Nearly all the heat of a pump controller, an estimated 230 W, goes into this part. Fans push about 17 l/s of air at up to 40 °C along the case, and the seat should stay under 85 °C. In mm: x from the left seen from behind, y forward from the rear, z up.
- Case: left wall x 1, floor z 11. A frame stands at x 143, a board ends at y 97, the fans start at y 418. A sheet guide, which leads their air down into the fins, starts at y 404. Seat at most z 52.
- Two converters, 61 × 116.8, at x 38.25 and 101.75, y 184; M3 on 50.8 × 106.7.
- One converter, 61 × 57.9, at x 38.25, y 316; M3 on 50.8 × 48.3.
- Eight transistor-size devices, two brake resistors, two probes and six board pillars, also M3, on the same face.
- Fixing: M3 from below at x 135.5, y 115, 255 and 395; from the left at z 44, y 150, 205 and 260.

Long, even fins in line with the air call for an extrusion, here 6063-T6, sawn to 304 mm. The section is 138 × 37 mm with an 8 mm base and 19 channels, each 4.75 mm wide and 29 mm deep. That gives 19 × (2 × 29 + 4.75) × 304 = 0.36 m² of surface.

I estimate 0.12 K/W, so the sink averages 40 + 230 × 0.12 = 68 °C. Under the converters it may reach about 83 °C, which leaves little margin and must be tested.

The fin pitch is 6.35 mm because the converters' screws are 50.8 mm apart, eight pitches. All 32 tapped holes in the seat then open into channels and use the full 8 mm of base, 2.7 screw diameters.

The outer legs are 9.5 mm thick, so the right one takes the floor screws. The side screws enter the base. The seat is faced after sawing, since converters need flat contact.

The model, in FreeCAD:

```python
"""Heat sink."""

import math
import FreeCAD as App
import Part
from FreeCAD import Vector

T = 1                                       # sheet of the case, whose left outer face is x = 0
BOTTOM = 10
FLOOR = BOTTOM + T
SIDE_SCREW_Y, SIDE_SCREW_Z = (150, 205, 260), 44
SINK_W, SINK_H, SINK_BASE, SINK_Y, FIN_T, FIN_PITCH = 138, 37, 8, (100, 404), 1.6, 6.35
SINK_X, SINK_TOP = T + SINK_W / 2, FLOOR + SINK_H
CHANNEL_X = [SINK_X + k * FIN_PITCH for k in range(-9, 10)]
GAP_X = CHANNEL_X[::2]                      # tapped holes open between the fins
LEG_SCREWS, LEG_THREAD = [(135.5, y) for y in (115, 255, 395)], 9
FULL_HOLES = (50.8, 106.7)
HALF_HOLES = (50.8, 48.3)
MAINS_BRICKS, BEARING_BRICK = [(GAP_X[2], 184), (GAP_X[7], 184)], (GAP_X[2], 316)
PHASE_Y = (296, 320, 344)
DIODE = (GAP_X[5], 272, 90)                 # TO-247 devices: screw x, y and turn
TRANSISTORS = [(GAP_X[5], y, 90) for y in PHASE_Y] + [(GAP_X[9], y, -90) for y in (*PHASE_Y, 365)]
DEVICE_SCREWS = [d[:2] for d in (DIODE, *TRANSISTORS)]
RESISTORS = [(SINK_X + k * FIN_PITCH, 390) for k in (-2.5, 6.5)]
RESISTOR_HOLES = 30
RESISTOR_SCREWS = [(x + k * RESISTOR_HOLES / 2, y) for x, y in RESISTORS for k in (-1, 1)]
SINK_SENSOR = (GAP_X[8], 120)
CUT_OUT = (CHANNEL_X[11], 398)


def grid(centre, dx, dy):
    """Screw places: the corners of a rectangle, or the ends of a line if one side is 0."""
    return sorted({(centre[0] + i * dx / 2, centre[1] + j * dy / 2) for i in (-1, 1) for j in (-1, 1)})


SUPPLY_SPACERS = [(GAP_X[1], 105), (GAP_X[9], 105)]
DRIVE_SPACERS = [(GAP_X[0], 253), (GAP_X[4], 253), (GAP_X[9], 272), (GAP_X[5], 368)]
MAINS_BRICK_SCREWS, BEARING_BRICK_SCREWS = [p for brick in MAINS_BRICKS for p in grid(brick, *FULL_HOLES)], grid(BEARING_BRICK, *HALF_HOLES)
SPACERS, BRICK_SCREWS = SUPPLY_SPACERS + DRIVE_SPACERS, MAINS_BRICK_SCREWS + BEARING_BRICK_SCREWS
SEAT_SCREWS = SPACERS + BRICK_SCREWS + DEVICE_SCREWS + RESISTOR_SCREWS + [SINK_SENSOR, CUT_OUT]


def holes(points, way, d, depth):
    """Cylinders that start at the points and run along way."""
    return [Part.makeCylinder(d / 2, depth, Vector(*p), way) for p in points]


def rounded_wire(corners):
    """Closed wire through square corners, each given as x, z and radius."""
    points = [Vector(x, SINK_Y[0], z) for x, z, r in corners]
    arcs = []
    for i, corner in enumerate(points):
        r = corners[i][2]
        back = (points[i - 1] - corner).normalize()
        ahead = (points[(i + 1) % len(points)] - corner).normalize()
        middle = corner + (back + ahead) * (r * (1 - math.sqrt(0.5)))
        arcs.append((corner + back * r, middle, corner + ahead * r))
    edges = []
    for i, arc in enumerate(arcs):
        edges.append(Part.Arc(*arc).toShape())
        edges.append(Part.LineSegment(arc[2], arcs[(i + 1) % len(arcs)][0]).toShape())
    return Part.Wire(edges)


gap, fin_h = FIN_PITCH - FIN_T, SINK_H - SINK_BASE
left, right = SINK_X - SINK_W / 2, SINK_X + SINK_W / 2
corners = [(left, FLOOR, 1.5)]
for x in CHANNEL_X:
    corners += [
        (x - gap / 2, FLOOR, 0.7),
        (x - gap / 2, FLOOR + fin_h, 0.7),
        (x + gap / 2, FLOOR + fin_h, 0.7),
        (x + gap / 2, FLOOR, 0.7),
    ]
corners += [(right, FLOOR, 1.5), (right, SINK_TOP, 1.5), (left, SINK_TOP, 1.5)]
section = Part.Face(rounded_wire(corners))
sink = section.extrude(Vector(0, SINK_Y[1] - SINK_Y[0], 0))

screws = holes([(x, y, SINK_TOP) for x, y in SEAT_SCREWS], Vector(0, 0, -1), 3, SINK_BASE)
screws += holes([(x, y, FLOOR) for x, y in LEG_SCREWS], Vector(0, 0, 1), 3, LEG_THREAD)
screws += holes([(T, y, SIDE_SCREW_Z) for y in SIDE_SCREW_Y], Vector(1, 0, 0), 3, LEG_THREAD)

result = sink.cut(screws)
Part.show(result)
```
